Design the housing that carries a robot's forearm, its gears and the elbow drive. Datum: forearm axis x (forward), y left, z up; x = 0 above the elbow axis.

- Elbow reducer: face at y = -100, centre z = -115, 131 mm pilot, sixteen M6 on a 146 mm circle, 1,020 N m peak.
- Forearm: two tapered roller bearings, 100 mm outside and 20 wide, starting at x = 116 and 228; a 110 x 10 seal ahead of them.
- Gears: a 142 mm wheel on the axis, x = 92 to 110; a 91 mm wheel at y = -29.5, z = 73, x = 78 to 90, with a 32 mm bearing bush ahead.
- A motor plate closes the oil room at x = 66. A rear cover seats round it on the same face, with six M6.
- The elbow's stop damper, 50 mm across with an M12 screw, sits at y = -100, x = 103, z = -35.
- A cable bracket is held by two M6 in the front wall, at x = 95.
- Cables with plugs enter below the forearm, from the front.

The forearm weighs 29 kg, centred at x = 580; 20 kg hang at x = 980. Up to 60 °C. Weight matters. 1,500 yearly.

Weight rules out iron, so this is A356, cast round sand cores and heat treated to T6 before milling.

The bearings are 112 mm apart between centres. The load and the forearm put about 243 N m on the front one, so the rear one pushes back with 243 / 0.112 = 2.2 kN. The front one bears that and the 0.5 kN of weight, 2.7 kN at rest; with the elbow drive at its peak it is at most 1,020 / 0.112 = 9.1 kN. A tapering nose with three ribs carries that into the gear case.

Aluminium grows away from a steel cup by about 0.001 mm per kelvin over 100 mm. The seats are therefore bored to 99.91 mm H7, which leaves the cups about 0.04 mm tight at worst, and the cups go in chilled. That lasts to about 60 °C.

The rooms round the gears are bored to 149 and 98 mm, about 3.6 mm clear of the teeth. The bush's seat has a hole right through, so its setting can be reached from outside.

The M16 filler hole is at y = 54, z = 92. On the raw cast face at x = 126 its plug's seal could weep oil, so a cast pad there, 32 mm across and 3 mm high, is milled back to x = 126 over 26 mm. That gives the plug's 21 mm collar a flat seat.

The reducer sits on a cast land 161 mm across, milled clean under all sixteen screws. Under the nose, a recess with a window passes the finished cable plugs.

CAD program (build123d, mm):

```python
"""Elbow housing."""

import math
from collections import namedtuple
from functools import cache
from build123d import *

Round = namedtuple("Round", "start outside inside edge ramps funnel", defaults=((), 0.4, (), False))
Teeth = namedtuple("Teeth", "module count start end shift thinned", defaults=(0, 0.05))
Key = namedtuple("Key", "width height length sunk")
Cut = namedtuple("Cut", "kind name way level at d depth above", defaults=(0, 0, 0))
PITCH = {3: 0.5, 4: 0.7, 5: 0.8, 6: 1, 8: 1.25, 10: 1.5, 12: 1.75, 16: 1.5, 32: 1.5}
WAYS = {"+X": (1, 0, 0), "-X": (-1, 0, 0), "+Y": (0, 1, 0), "-Y": (0, -1, 0), "+Z": (0, 0, 1), "-Z": (0, 0, -1)}
CENTRE = [(0, 0)]
PILOT_PLAY = 0.02
LEAD_IN, STOCK, DRAFT, DRILL_POINT, TAP_RUN_OUT = 0.6, 3, 2, 140, 2.5
RAMP_LONG, RAMP_ANGLE = 2.5, 30  # the lead-in over which an O-ring or a seal's lip is pushed
RAMP_HIGH = RAMP_LONG * math.tan(math.radians(RAMP_ANGLE))


def polar(radius, angle, centre=(0, 0)):
    return (centre[0] + radius * math.cos(math.radians(angle)), centre[1] + radius * math.sin(math.radians(angle)))


def ring(circle, count, first=0, centre=(0, 0)):
    return [polar(circle / 2, first + 360 * k / count, centre) for k in range(count)]


def tip_d(teeth):
    return teeth.module * (teeth.count + 2 + 2 * teeth.shift)


def centres(a, b):
    return a.module * (a.count + b.count) / 2


def zero_mark(way, level, at):
    """One of the two drilled dots that stand in line across a joint when its axis is at zero"""
    return Cut("mark", "zero mark", way, level, [at], 3, 2, 3)


def damper_cuts(way, level, places):
    """The seat of a damper sleeve's spigot, and the thread under it."""
    return [Cut("bore", "damper spigots", way, level, places, DAMPER_SPIGOT, 0.5 - DAMPER_SLEEVE.start), Cut("tap", "damper screws", way, level, places, 12, 22)]


ELBOW_OFFSET = 115
Motor = namedtuple("Motor", "square length flange circle screw pilot spigot shaft reach key")
KEY_6 = Key(6, 6, 20, 3.5)
ELBOW_MOTOR = Motor(90, 175, 10, 100, 6, 70, 3, 19, 35, KEY_6)
BEARINGS = {"6000": (10, 26, 8), "6001": (12, 28, 8), "6005": (25, 47, 12), "6901": (12, 24, 6), "6816": (80, 100, 10),
            "6809": (45, 58, 7), "6806": (30, 42, 7), "6701": (12, 18, 4), "32914": (70, 100, 20)}
NOSE_SEAL = (80, 110, 10)
DAMPER_SEAT = 6
DAMPER_SPIGOT = 22
DAMPER_SLEEVE = Round(-5, [(DAMPER_SPIGOT - 0.1, 0), (28, 14), (34, 17)], [(13, DAMPER_SEAT), (19, 17)])  # its spigot keeps a knock from the side off the screw
ELBOW_RIGHT, MOTOR_3_SEAT, MARK_3_DROP = -100, -74, 97
CASE_3_BOLTS = ring(146, 16, 11.25)
CASE_3 = Round(-MOTOR_3_SEAT, [(131 - PILOT_PLAY, -ELBOW_RIGHT), (159, 118), (133, 150)], [(ELBOW_MOTOR.pilot, 94), (118.4, 105.1), (116, 112), (110.4, 133.9), (118.4, 150)], 0.6)
SPLIT = 66
WALL_FRONT = 95
CASE_FRONT = 126
NOSE_END = 262
GEAR_FLOOR = 113
ELBOW_TOP, LOBE_TOP, LOBE_BOTTOM, LOBE_LEFT, ELBOW_BARREL_R, NOSE_R = 138, -24, -226, 168, 82, (86, 68)
AXIS_3 = (0, -ELBOW_OFFSET)
CASE_3_LAND = CASE_3.outside[1][0] + 2  # a cast land with stock under the whole flange of reducer 3
ELBOW_HALF = 100
COVER_EDGE = 18
COVER_SCREWS = [((88, 126), 45), ((-88, 126), 135), ((156, -36), 45), ((156, -214), -45), ((55, -216), -90), ((-50, -216), -90)]
COVER_BOLTS = [p for p, _ in COVER_SCREWS]
SET_PLAY = 0.02
ECCENTRIC = 0.15
FIRST_WHEEL_TEETH = Teeth(0.8, 112, 78, 90, -0.3, SET_PLAY / 2)
COUNTER_TEETH, WHEEL_4_TEETH = Teeth(1.25, 14, 90, 111, 0.3, SET_PLAY / 2), Teeth(1.25, 112, 92, 110, -0.3, SET_PLAY / 2)
COUNTER_ANGLE = 112
COUNTER_AT = polar(centres(COUNTER_TEETH, WHEEL_4_TEETH), COUNTER_ANGLE)
BUSH_AT = polar(-ECCENTRIC, COUNTER_ANGLE + 90, COUNTER_AT)
BUSH_D = 32
BUSH_LONG = 11
BUSH_FLOOR = 3
BUSH_STEM = 8
BUSH_FLUTE = 24
REAR_BEARING = 116
FRONT_BEARING = 228
CUP_PRESS = 0.09  # the cups of the tapered bearings go in chilled, and stay tight when the aluminium round them is warm
CUP_SEAT = BEARINGS["32914"][1] - CUP_PRESS
PLATE_BOLTS = [(-83, 12), (-86, 52), (-74, 109), (0, 125), (59, 118), (82, 70), (82, 8), (60, -57), (0, -82), (-56, -61)]
PLATE_DOWELS = [(-87, 80), (33, -76)]
PLATE_TAPS = Cut("tap", "motor plate screws", "-X", SPLIT, PLATE_BOLTS, 5, 13)
COVER_TAPS = Cut("tap", "rear cover screws", "-X", SPLIT, COVER_BOLTS, 6, 15)


def bush_seat(way, face):
    """The seat of an eccentric bush, and the hole through which its stem comes out."""
    return [Cut("fit", "eccentric bush", way, face, [BUSH_AT], BUSH_D, BUSH_LONG), Cut("drill", "bush stem", way, face - sum(WAYS[way]) * BUSH_LONG, [BUSH_AT], BUSH_STEM + 0.5, BUSH_FLOOR)]


BUSH_SEATS = [bush_seat("+X", SPLIT), bush_seat("-X", GEAR_FLOOR)]
BUSH_NUT_SEAT = Cut("spot", "bush nut seat", "+X", GEAR_FLOOR + BUSH_LONG + BUSH_FLOOR, [BUSH_AT], 22, above=4)
ELBOW_HOLD_ANGLE, ELBOW_SHELF_R = 242, 101
BRACKET_DROP = 28
BRACKET_PITCH = 26
ELBOW_BRACKET_TAPS = Cut("tap", "cable bracket screws", "+X", WALL_FRONT, ring(BRACKET_PITCH, 2, ELBOW_HOLD_ANGLE + 90, polar(ELBOW_SHELF_R + BRACKET_DROP, ELBOW_HOLD_ANGLE)), 6, 12)
LOBE_WALL, SILL_FRONT, SILL_RISE = 10, 108, (-156, -196)
ENTRY_CORNERS, ENTRY_LEDGE = [(-52, -210), (138, -210), (138, -98), (-14, -120)], 12
ENTRY_BOLTS = [(-16, -204), (40, -204), (114, -204), (112, -108), (60, -115.5), (8, -123)]
ENTRY_TAPS = Cut("tap", "entry cup screws", "+X", 80, ENTRY_BOLTS, 5, 8.5)
CASE_PLUG_TAP, NOSE_PLUG_TAP = Cut("tap through", "filler plug", "+X", CASE_FRONT, [(54, 92)], 16, CASE_FRONT - GEAR_FLOOR), Cut("tap through", "drain plug", "+Y", 84, [(152, -14)], 16, 46)
ELBOW_DAMPER_SEAT, ELBOW_DAMPER_TAP = damper_cuts("-Y", ELBOW_RIGHT, [(103, -35)])
SIDE_TAPS = [Cut("tap", "equipment screws", "+Y", side - 2, [(79, z) for z in rows], 8, 9) for side, rows in ((ELBOW_HALF, (100, 30)), (LOBE_LEFT, (-58,)))]
NOSE_PADS = [(203, 100), (240, 82)]  # x and top of the two pads for equipment
CASE_3_SEATS = Cut("tap", "reducer 3 screws", "-Y", ELBOW_RIGHT, [(x, z - ELBOW_OFFSET) for x, z in CASE_3_BOLTS], 6, 14)
ELBOW_CUTS = [
    Cut("skim", "cover and plate seat", "-X", SPLIT, lambda: split_face(), above=STOCK + 1),
    *(Cut("bore", "room for " + name, "-X", teeth.end + 2, [at], round(tip_d(teeth) + 7), above=teeth.end + 2 - SPLIT) for name, teeth, at in (("the wheel", WHEEL_4_TEETH, (0, 0)), ("the first wheel", FIRST_WHEEL_TEETH, COUNTER_AT))),
    Cut("fit", "rear bearing", "-X", GEAR_FLOOR, CENTRE, CUP_SEAT, REAR_BEARING + 20 - GEAR_FLOOR),
    *BUSH_SEATS[1],
    PLATE_TAPS, COVER_TAPS, Cut("ream", "dowels", "-X", SPLIT, PLATE_DOWELS, 6, 10),
    Cut("face", "nose", "+X", NOSE_END, CENTRE, 160, above=4), Cut("fit", "nose seal", "+X", NOSE_END, CENTRE, *NOSE_SEAL[1:]),
    Cut("fit", "front bearing", "+X", NOSE_END - NOSE_SEAL[2], CENTRE, CUP_SEAT, NOSE_END - NOSE_SEAL[2] - FRONT_BEARING), ELBOW_BRACKET_TAPS,
    Cut("spot", "filler plug seat", "+X", CASE_PLUG_TAP.level, CASE_PLUG_TAP.at, 26, above=STOCK + 1), CASE_PLUG_TAP, BUSH_NUT_SEAT,
    Cut("pocket", "entry recess", "+X", ENTRY_TAPS.level, lambda: entry_outline(), above=SILL_FRONT - ENTRY_TAPS.level), ENTRY_TAPS,
    Cut("pocket", "reducer 3 and damper seats", "-Y", ELBOW_RIGHT, lambda: outline([(-92, -236), (136, -236), (136, -2), (-92, -2)], 11), above=12),
    Cut("fit", "reducer 3 pilot", "-Y", ELBOW_RIGHT, [AXIS_3], 131, 30), CASE_3_SEATS, ELBOW_DAMPER_SEAT, ELBOW_DAMPER_TAP,
    Cut("spot", "drain plug seat", "+Y", NOSE_PLUG_TAP.level, NOSE_PLUG_TAP.at, 26, above=10), NOSE_PLUG_TAP,
    *(Cut("spot", "equipment seats", "+Y", cut.level, cut.at, 20, above=3) for cut in SIDE_TAPS), *SIDE_TAPS]
ELBOW_JIG_HOLES = [*(Cut("tap", "equipment screw", "+Z", top, [(x, 0)], 8, 12) for x, top in NOSE_PADS),
                   zero_mark("+X", SILL_FRONT, (-80, -ELBOW_OFFSET - MARK_3_DROP)), zero_mark("+Z", NOSE_R[1] + 2, (NOSE_END - 4, 0))]


def plane(way, level):
    """The plane square to an axis, on which a sketch's two coordinates are the other two axes in their order."""
    return {"X": Plane.YZ.offset(level), "Y": Plane.XZ.offset(-level), "Z": Plane.XY.offset(level)}[way[-1]]


def seat(way, level, at=(0, 0)):
    """A place on such a plane with its z along way."""
    face = plane(way, level)
    return Plane(face.from_local_coords(at), face.x_dir, WAYS[way]).location


def seats(cut, lift=0):
    return [seat(cut.way, cut.level, p) * Pos(0, 0, lift) for p in cut.at]


def outline(points, radius=0):
    """A polygon; a point's third number is its own corner radius."""
    with BuildSketch() as sketch:
        with BuildLine():
            Polyline([p[:2] for p in points], close=True)
        make_face()
        for p in points:
            if r := (p[2] if len(p) > 2 else radius):
                fillet(sketch.vertices().sort_by_distance((*p[:2], 0))[0], r)
    return sketch.sketch


def rounded_box(wide, high, radius, centre=(0, 0)):
    with BuildSketch() as sketch:
        with Locations(centre):
            RectangleRounded(wide, high, radius)
    return sketch.sketch


def discs(d, points):
    with BuildSketch() as sketch:
        with Locations(*points):
            Circle(d / 2)
    return sketch.sketch


def pear(a, ra, b, rb):
    """Two circles and the tangents between them."""
    way = math.degrees(math.atan2(b[1] - a[1], b[0] - a[0]))
    spread = math.degrees(math.acos((ra - rb) / math.dist(a, b)))
    with BuildSketch() as sketch:
        with BuildLine():
            one = ThreePointArc(polar(ra, way + spread, a), polar(ra, way + 180, a), polar(ra, way - spread, a))
            two = ThreePointArc(polar(rb, way - spread, b), polar(rb, way, b), polar(rb, way + spread, b))
            Line(one @ 1, two @ 0)
            Line(two @ 1, one @ 0)
        make_face()
    return sketch.sketch


def shrunk(sketch, by):
    with BuildSketch() as smaller:
        add(sketch)
        offset(amount=-by)
    return smaller.sketch


def pad(sketch, way, level, to, taper=0, mode=Mode.ADD):
    """Extrudes a sketch from one coordinate of an axis to another."""
    along = Vector(WAYS["+" + way[-1]]) * math.copysign(1, to - level)
    faces = [f if f.normal_at().dot(along) > 0 else -f for f in (plane(way, level) * sketch).faces()]
    return extrude(faces, abs(to - level), taper=taper, mode=mode)


def spin(points, place=Location(), mode=Mode.ADD):
    """Revolves (radius, z) points about the z of a place."""
    return revolve((place * (Plane.XZ * outline(points))).faces(), Axis.Z.located(place), mode=mode)


def tool_profile(cut):
    """The half section of what a cut takes away at one of its places; z = 0 is its level."""
    r, depth, point = cut.d / 2, cut.depth, 1 / math.tan(math.radians(DRILL_POINT / 2))
    if cut.kind == "ream":
        return [(0, 0), (r, 0), (r, -depth - 1), (0, -depth - 1 - r * point)]
    if cut.kind == "tap":
        core, floor = r - PITCH[cut.d] / 2, depth + TAP_RUN_OUT * PITCH[cut.d]
        return [(0, 0), (r, 0), (r, -depth), (core, -depth), (core, -floor), (0, -floor - core * point)]
    if cut.kind == "fit":
        return [(0, 0), (r + LEAD_IN, 0), (r, -LEAD_IN), (r, -depth), (0, -depth)]
    if cut.kind == "ramp":
        return [(0, 0), (r + RAMP_HIGH, 0), (r, -depth), (0, -depth)]
    if cut.kind == "sink":
        return [(0, 0), (r, 0), (0, -r)]
    return [(0, cut.above), (r, cut.above), (r, -depth), (0, -depth)]


def machine(*cuts, on=Location()):
    """Cuts faces, bores and holes into the piece that is being built; holes in a slanted face are placed on it."""
    tools = []
    for cut in cuts:
        if cut.kind in ("pocket", "skim"):
            pad(cut.at(), cut.way, cut.level, cut.level + sum(WAYS[cut.way]) * cut.above, mode=Mode.SUBTRACT)
        else:
            tool = spin(tool_profile(cut), mode=Mode.PRIVATE)
            tools += [on * place * tool for place in seats(cut)]
    if tools:
        add(tools, mode=Mode.SUBTRACT)


def elbow_section(inset=0, edge=COVER_EDGE):
    """The box over the wrist motors and the lobe over motor 3."""
    half, top, left, ledge, bottom = ELBOW_HALF - inset, ELBOW_TOP - inset, LOBE_LEFT - inset, LOBE_TOP - inset, LOBE_BOTTOM + inset
    return outline([(-half, bottom), (left, bottom), (left, ledge), (half, ledge + 8, edge and edge + inset), (half, top), (-half, top)], edge and edge - inset)


def gear_room():
    with BuildSketch() as sketch:
        with BuildLine():
            low = ThreePointArc(polar(72, 184), (0, -72), (72, 0))
            Polyline(low @ 1, (74, 108), (-83, 128), low @ 0)
        make_face()
        fillet(sketch.vertices().sort_by(Axis.Y)[-1], 47)
        fillet(sketch.vertices().sort_by_distance((74, 108, 0))[0], 20)
    return sketch.sketch


def elbow_barrel(grow=0):
    """The plate that carries reducer 3: round at the back, and flush with the rear cover below."""
    r, drop = ELBOW_BARREL_R + grow, 10 * grow
    with BuildSketch() as sketch:
        with BuildLine():
            back = ThreePointArc(*(polar(r, angle, AXIS_3) for angle in (93.5, 150, 196)))
            Polyline(back @ 1, back @ 1 + (back % 1) * (41 + drop), (SPLIT + 4, LOBE_BOTTOM + 0.5 - drop), back @ 0 - (back % 0) * (SPLIT + 7), back @ 0)
        make_face()
        add(discs(CASE_3_LAND, [AXIS_3]))
    return sketch.sketch


def split_face():
    """All of the housing's back but the foot of the reducer's plate."""
    return outline([(-74, -265), (205, -265), (205, 215), (-150, 215), (-150, -27.5), (-74, -27.5, 0)], 32)


@cache
def elbow_housing_outside():
    back = SPLIT - STOCK
    with BuildPart() as part:
        pad(elbow_section(), "X", back, SILL_FRONT + 1, DRAFT)
        pad(outline([(WALL_FRONT, 150), (WALL_FRONT, SILL_RISE[0], 30), (SILL_FRONT, SILL_RISE[1], 30), (SILL_FRONT, -240), (120, -240), (120, 150)]), "Y", -200, 200, mode=Mode.SUBTRACT)
        fillet([edge for edge in part.edges() if edge.center().X > WALL_FRONT - 1 and edge.length < LOBE_LEFT + ELBOW_HALF - COVER_EDGE], 6)
        case = pad(outline([(-99, -92, 92), (99, -92, 92), (99, ELBOW_TOP - 1), (-99, ELBOW_TOP - 1)], 22), "X", back, CASE_FRONT, 2.5, Mode.PRIVATE)
        add(case.fillet(8, case.edges().group_by(Axis.X)[-1]))
        spin([(0, GEAR_FLOOR), (NOSE_R[0], GEAR_FLOOR), (NOSE_R[0] - 9, 232, 40), (NOSE_R[1], NOSE_END + STOCK), (0, NOSE_END + STOCK)], seat("+X", 0))
        for angle, wide, high in ((90, 36, 128), (38, 14, 94), (142, 14, 94)):
            rib = [plane("X", x) * pear(polar(50, angle), w / 2, polar(h - w / 2, angle), w / 2) for x, w, h in ((CASE_FRONT - 4, wide + 8, high), (250, wide - 2, 71))]
            loft(rib, ruled=True)
        for x, top in NOSE_PADS:
            pad(rounded_box(26, 40, 5, (0, top - 20)), "X", x - 36, x + 11, 1.5)
        pad(rounded_box(34, 34, 8, (73, NOSE_PLUG_TAP.at[0][1])), "X", GEAR_FLOOR, 170, DRAFT)
        pad(discs(32, CASE_PLUG_TAP.at), "X", CASE_FRONT - 1, CASE_FRONT + STOCK, DRAFT)
        pad(rounded_box(40, 54, 6, (-85, ELBOW_DAMPER_TAP.at[0][1])), "X", back, CASE_FRONT + 2, DRAFT)
        pad(discs(BUSH_D + 16, [BUSH_AT]), "X", CASE_FRONT - 1, BUSH_NUT_SEAT.level + STOCK, 15)
        pad(pear(BUSH_AT, BUSH_FLUTE / 2, polar(20, COUNTER_ANGLE + 10, BUSH_AT), BUSH_FLUTE / 2 + 6), "X", BUSH_NUT_SEAT.level + STOCK, NOSE_END + 10, -1.2, Mode.SUBTRACT)
        plate = pad(elbow_barrel(), "Y", -112, -70, mode=Mode.PRIVATE)
        wedge = pad(outline([(-90, -102), (back, -105.5), (WALL_FRONT, -103), (WALL_FRONT, -74.5), (back, -74.5), (-90, -81)]), "Z", -230, 0, mode=Mode.PRIVATE)
        add(plate & wedge)
    return part.part


@cache
def elbow_housing_cores():
    with BuildPart() as part:
        spin([(0, 80), (44, 80), (44, 139), (72, 143, 8), (66, 220, 8), (44, 224), (44, NOSE_END + STOCK), (42, 295), (0, 295)], seat("+X", 0))
        pad(discs(BUSH_FLUTE + 22, [BUSH_AT]), "X", CASE_FRONT, FRONT_BEARING, mode=Mode.SUBTRACT)
        pad(entry_outline(STOCK), "X", ENTRY_TAPS.level + STOCK, SILL_FRONT + 12, 1.2)
        lobe = outline([(152, -86), (154, -66), (140, -46), (92, -46), (50, -98)], 8)
        for room, floor in ((gear_room(), GEAR_FLOOR), (lobe, WALL_FRONT - LOBE_WALL), (entry_outline(ENTRY_LEDGE - 1), ENTRY_TAPS.level + STOCK)):
            for end in (floor, SPLIT - 40):
                pad(room, "X", SPLIT - STOCK, end, 1.5)
    return list(part.solids())


def entry_outline(inset=0):
    sketch = outline(ENTRY_CORNERS, 24)
    return shrunk(sketch, inset) if inset else sketch


outside = elbow_housing_outside()
cores = elbow_housing_cores()
cuts = ELBOW_CUTS + ELBOW_JIG_HOLES

with BuildPart() as part:
    add(outside)
    for core in cores:
        add(core, mode=Mode.SUBTRACT)
    machine(*cuts)

result = part.part
```
